We need the insulating housing of a 500 V fuse, 60,000 a year. It holds quartz sand round melting copper strips and must insulate end from end after an arc.

Datum: the axis, at mid-length.
- End faces: 62.16 mm apart, flat for paper gaskets.
- End plates: 69.5 mm square. Hardened screws with 4 mm thread sit at ±26.5 mm both ways and reach 13.6 mm into each end. Allow 70 N on each.
- Copper feet: 46 x 40 mm, corners R14, centred 5 mm behind the axis, 3.2 mm deep into each end. Keep 1.5 mm of sand round them.
- Indicator flag: 8 x 1.2 mm, mid-plane 31.8 mm in front of the axis. It enters from the top, rests 3.55 mm below mid-length and slides up. A mark of at least 5 mm must show at mid-length in front.

Limits: 75 mm wide, back at most 36 mm behind the axis. Live screws from opposite ends stay 14 mm apart.

Arc heat and 500 V across the ends call for a ceramic that can't char. Steatite is die-pressed along the axis, so cavity, screw holes and flag channel all run lengthwise. The window is drilled before firing, and the ends are ground afterwards.

The body is 71 mm square, with its back at 35.5 mm. The 54 x 53 mm cavity clears the feet by 2 mm. Its corners are R18: square ones would swallow the screw holes, while these leave about 5 mm of wall.

The 3.6 mm holes let a 4 mm thread bite 0.2 mm a side. Their 5 mm mouths keep the thread off the ground face. They run right through, and opposite screws still end 35 mm apart.

The front wall is 9.5 mm thick, against 8.5 mm elsewhere, to hold a blind 9 x 2 mm channel with 2.7 mm in front of it and 4.8 mm behind. The flag stands on the channel's floor, behind a 5.5 mm window.

The model, in FreeCAD:

```python
"""Body."""

import FreeCAD as App
import Part
from FreeCAD import Vector

LUG_GAP = 63  # between the inner faces of the end plates, whose lugs the fuse puller grips; the standard takes 62 +-2.5
BODY_W, BODY_R, BODY_EDGE, WINDOW_D = 71, 6.5, 0.5, 5.5
CAVITY_W, CAVITY_L, CAVITY_R = 54, 53, 18  # the front wall is thicker, for the channel
CHANNEL_W, CHANNEL_T, CHANNEL_R, CHANNEL_Y = 9, 2, 0.8, -31.8
SCREW_PITCH = 53
PILOT_D, PILOT_MOUTH_D = 3.6, 5  # only the crests of the hardened screws bite, well under the ground face
GASKET_T = 0.5
GASKET_SQUEEZE = 0.08
FLAG_COVER = 0.8
BODY_L = LUG_GAP - 2 * (GASKET_T - GASKET_SQUEEZE)
CAVITY_Y = (CAVITY_W - CAVITY_L) / 2
FLOOR_Z = -WINDOW_D / 2 - FLAG_COVER
CORNERS = [(i * SCREW_PITCH / 2, j * SCREW_PITCH / 2) for i in (-1, 1) for j in (-1, 1)]
length = BODY_L


def rounded_box(w, l, h, r, y, z):
    """Box with rounded upright edges, centred on (0, y), standing on z."""
    box = Part.makeBox(w, l, h, Vector(-w / 2, y - l / 2, z))
    return box.makeFillet(r, [e for e in box.Edges if e.BoundBox.ZLength > h / 2])


def countersunk_hole(r, mouth_r, depth, point, direction):
    """Hole from point along direction, with a 90 degree countersink."""
    hole = Part.makeCylinder(r, depth, point, direction)
    return hole.fuse(Part.makeCone(mouth_r, 0, mouth_r, point, direction))


stock = (length - BODY_L) / 2
body = rounded_box(BODY_W, BODY_W, length, BODY_R, 0, -length / 2)
body = body.cut(rounded_box(CAVITY_W, CAVITY_L, length, CAVITY_R, CAVITY_Y, -length / 2))
rims = [e for e in body.Edges if abs(abs(e.CenterOfMass.z) - length / 2) < 0.001]
body = body.makeChamfer(BODY_EDGE + stock, rims)

cuts = []
for x, y in CORNERS:
    for side in (1, -1):
        cuts.append(countersunk_hole(PILOT_D / 2, PILOT_MOUTH_D / 2 + stock, length / 2,
                                     Vector(x, y, side * length / 2), Vector(0, 0, -side)))
# blind channel; the flag stands on its floor
cuts.append(rounded_box(CHANNEL_W, CHANNEL_T, length, CHANNEL_R, CHANNEL_Y, FLOOR_Z))
# the window opens only into the channel
cuts.append(countersunk_hole(WINDOW_D / 2, WINDOW_D / 2 + BODY_EDGE, BODY_W / 2 + CHANNEL_Y,
                             Vector(0, -BODY_W / 2, 0), Vector(0, 1, 0)))

result = body.cut(cuts)
Part.show(result)
```
